Carry the computer, router, speaker and controller board at the rear of a self-driving cart. x is from mid-length, y from the centre line, heights from the shelf.

The shelf is two rails at y ±102 and a bridge round x 305, with M4 nuts at x 280 and 330, y ±85, and a window from x 285 to 325, y ±65. A cross member ends at x 115, but its top flange, 104 mm up, reaches x 180, with key holes over the screws below; the shell's walls are at y ±236.8 and x 386. Beyond x 236, from y ±114 to ±181, the rear wheels' arms swing up past the shelf; beyond x 271 they reach y ±208.

Screw patterns: computer, four M4, 116 × 96 mm; router, two M4, 52 mm apart; speaker, two M4, 44 × 44 mm, diagonal; board, four M3, 70 × 50 mm. Places are free.

A service socket, 42 × 18 mm with two M4 60 mm apart, must face the left wall (minus y) from within 20 mm, at x 222, height 67. Plugs push it with 100 N. The units weigh 1.5 kg; 200 trays a year.

The arms decide the outline. The tray is 434 mm wide from x 118 to 233, then narrows to 220 mm and runs back to x 358, which leaves 3 mm in front of the arms, 4 mm beside them and 2.4 mm at the tray's rounded inner corners.

The service socket needs an upright face beside the wall, so I fold up a lug 90 mm wide and 82 mm high from the same sheet. Its foot runs on to x 267, outside the arm. Its outer face is at y −223, 14 mm from the wall. A plug pushed in with 100 N bends it with at most 6.7 N m, which is 50 MPa in 3 mm sheet, and 5052 takes the fold and the load.

It is laser-cut and stays bare. Holes for pressed-in M4 nuts and M3 standoffs follow the units' patterns, so each unit is unscrewed from above; the computer, board and speaker are then raised, the computer until it clears the router behind it, drawn back from under the cross member's flange and lifted out. The speaker's nut at x 226 sets the end of the wide part: a pressed-in M4 nut needs 7 mm to the tray's edge, or the edge bulges and the nut holds poorly. An edge at x 232 would leave it only 6 mm; x 233 gives it the 7 mm. Four 5 mm holes over the bridge's M4 nuts leave play for the welded frame.

CAD program (CadQuery, mm):

```python
"""Control tray. Its lug holds the service port beside the left wall."""

import cadquery as cq

CLEAR = {2.5: 2.7, 3: 3.4, 4: 4.5, 5: 5.5, 6: 6.6}  # clearance holes, ISO 273
CLINCH = {3: (4.2, 6.3, 1.5), 4: (5.4, 7.9, 2), 5: (6.4, 8.7, 2), 6: (8.7, 11, 4)}  # clinch nuts: hole, body, height
HATCH_X = 222
HATCH_Z = 170
FRAME_T = 3
CASTER_X = 305
CASTER_H = 100
SHELF_Z = CASTER_H + FRAME_T  # top of the bridges, on which the trays lie
TRAY_T, TRAY_X, TRAY_Y = 3, (118, 358), 220
TRAY_WING, TRAY_NOSE, TRAY_PITCH = 233, 110, (50, 170)  # at the trailing end
TRAY_LUG, LUG_FOOT, PORT_PITCH, PORT_WINDOW = (90, 82), 40, 60, (42, 18)
BOARD_AT = (188, -120)
BOARD_PITCH = (70, 50)
UNITS = {  # middle, screws
    "Computer": ((195, 25), [(x, y) for x in (-58, 58) for y in (-48, 48)]),
    "Router": ((316, 0), [(0, -16), (0, 36)]),
    "Speaker": ((204, 170), [(-22, -22), (22, 22)]),
}


def grid(x, y):
    """The corners of a rectangular pattern."""
    return [(i * x / 2, j * y / 2) for i in (-1, 1) for j in (-1, 1)]


UNIT_SCREWS = [(at[0] + x, at[1] + y) for at, screws in UNITS.values() for x, y in screws]
TRAY_SCREWS = [(CASTER_X + x, y) for x, y in grid(*TRAY_PITCH)]
BOARD_SCREWS = [(BOARD_AT[0] + x, BOARD_AT[1] + y) for x, y in grid(*BOARD_PITCH)]


def pins(places, d):
    """Cutters for round holes in the flat of the tray."""
    return cq.Workplane("XY").pushPoints(places).circle(d / 2).extrude(TRAY_T)


# Wide beside the cross member, narrow between the casters, with an upturned lug at one side
edge = TRAY_Y - TRAY_T
half = [(TRAY_X[0], edge), (TRAY_WING, edge), (TRAY_WING, TRAY_NOSE), (TRAY_X[1], TRAY_NOSE)]
outline = half + [(x, -y) for x, y in reversed(half)]
sheet = (
    cq.Workplane("XY")
    .polyline(outline)
    .close()
    .extrude(TRAY_T)
    .edges("|Z")
    .filter(lambda e: not (abs(e.Center().x - TRAY_WING) < 1 and abs(e.Center().y) > edge - 1))
    .fillet(6)
)

y = -TRAY_Y - TRAY_T
lug = (
    cq.Workplane("YZ", origin=(HATCH_X, 0, 0))
    .moveTo(y, TRAY_LUG[1])
    .lineTo(y, 2 * TRAY_T)
    .tangentArcPoint((2 * TRAY_T, -2 * TRAY_T))
    .lineTo(y + LUG_FOOT, 0)
    .lineTo(y + LUG_FOOT, TRAY_T)
    .lineTo(y + 2 * TRAY_T, TRAY_T)
    .tangentArcPoint((-TRAY_T, TRAY_T))
    .lineTo(y + TRAY_T, TRAY_LUG[1])
    .close()
    .extrude(TRAY_LUG[0] / 2, both=True)
)

sheet = (
    sheet.union(lug)
    .cut(pins(UNIT_SCREWS, CLINCH[4][0]))
    .cut(pins(TRAY_SCREWS, CLEAR[4] + 0.5))
    .cut(pins(BOARD_SCREWS, CLINCH[3][0]))
)

port = cq.Workplane("XZ", origin=(HATCH_X, -TRAY_Y, HATCH_Z - SHELF_Z))  # on the inner face of the control tray's lug
window = port.rect(*PORT_WINDOW).extrude(TRAY_T).edges("|Y").fillet(3)
port_holes = (
    port.pushPoints([(-PORT_PITCH / 2, 0), (PORT_PITCH / 2, 0)])
    .circle(CLEAR[4] / 2)
    .extrude(TRAY_T)
)

result = sheet.cut(window).cut(port_holes)
```
